- The bearing in the hinges of two spray arms, two in each hinge, one from each end of the hub.
- Hub: steel, bored 32 mm. Hubs are 146 or 106 mm long, and grease enters at mid length.
- Pin: 24.85 mm, ground and zinc-plated. It stands still while the hub turns.
- A fork cheek faces each end of the hub, 7 mm away. The hub should have 0.5 mm of play at each end.
- Each bush carries up to 33 kN across the pin, and 1 kN toward the cheek.
- Swings of up to 90° at 8° a second, with long standstills under vibration. Dust and spray; greased by hand.
- 320 a year.

Slow swings, high load and hand greasing call for a plain bush, and phosphor bronze stands both shock and poor lubrication. It is turned from bronze tube in one piece with its flange.

The bore is 25 mm and runs on through the flange, so 40.5 mm bear on the pin: 33,000/(25 × 40.5) = 33 MPa, seen only when full cylinder force and sway come together. The 34 mm in the hub leave 38 mm free between two bushes even in the short hub, and that gap holds the grease.

The flange is 6.5 mm thick, which fills the 7 mm to the cheek but for the wanted play. At 44 mm across it takes the side force at about 1 MPa.

The outside is 0.06 mm over the hub's bore, for a press fit. Even if the bore closes by as much, 0.09 mm of play is left on the pin. A 0.5 mm chamfer leads the bush in.

The model, in build123d:

```python
"""Arm bush."""

from functools import cache
from build123d import *

PRESS, BIG_PRESS = 0.06, 0.1  # interference up to 40 mm across, and over it
LEAD = 1  # lead-in chamfer
PIN_D = 25
BUSH_D = 32
BUSH_L = 34
BUSH_FLANGE_D = 44
BUSH_FLANGE_T = 6.5


def outline(*corners):
    """A flat outline through corners (x, y); a third number rounds that corner."""
    if sum(a[0] * b[1] - a[1] * b[0] for a, b in zip(corners, corners[1:] + corners[:1])) < 0:
        corners = corners[::-1]
    with BuildSketch() as s:
        Polygon(*[c[:2] for c in corners], align=None)
        for x, y, *radius in corners:
            if radius and radius[0]:
                fillet(s.vertices().sort_by_distance((x, y, 0))[0], radius[0])
    return s.sketch


def stepped(z, *steps):
    """Half the section of a round piece that starts at z: each step is (diameter, length)."""
    corners = [(0, z)]
    for d, length in steps:
        corners += [(d / 2, z), (d / 2, z + length)]
        z += length
    return Plane.XZ * outline(*corners, (0, z))


def rims(part, *rims):
    """The round edges about z that are given as (diameter, z)."""
    return [e for e in part.edges().filter_by(GeomType.CIRCLE) for d, z in rims
            if abs(e.radius - d / 2) < 1e-3 and (e.arc_center - Vector(0, 0, z)).length < 1e-3]


def bush(bore, outside, length, flange_d=0, flange_t=0, groove=LEAD / 2):
    """A bush that hangs from z = 0, under its flange if it has one."""
    outside += PRESS if outside <= 40 else BIG_PRESS
    with BuildPart() as p:
        revolve(stepped(-length, (outside, length), *[(flange_d, flange_t)] * bool(flange_t)), Axis.Z)
        Hole(bore / 2)
        chamfer(rims(p, (outside, -length), (bore, -length)), LEAD / 2)
        chamfer(rims(p, (bore, flange_t)), groove)
    return p.part


@cache
def make_arm_bush():
    return bush(PIN_D, BUSH_D, BUSH_L, BUSH_FLANGE_D, BUSH_FLANGE_T)


result = make_arm_bush()
```
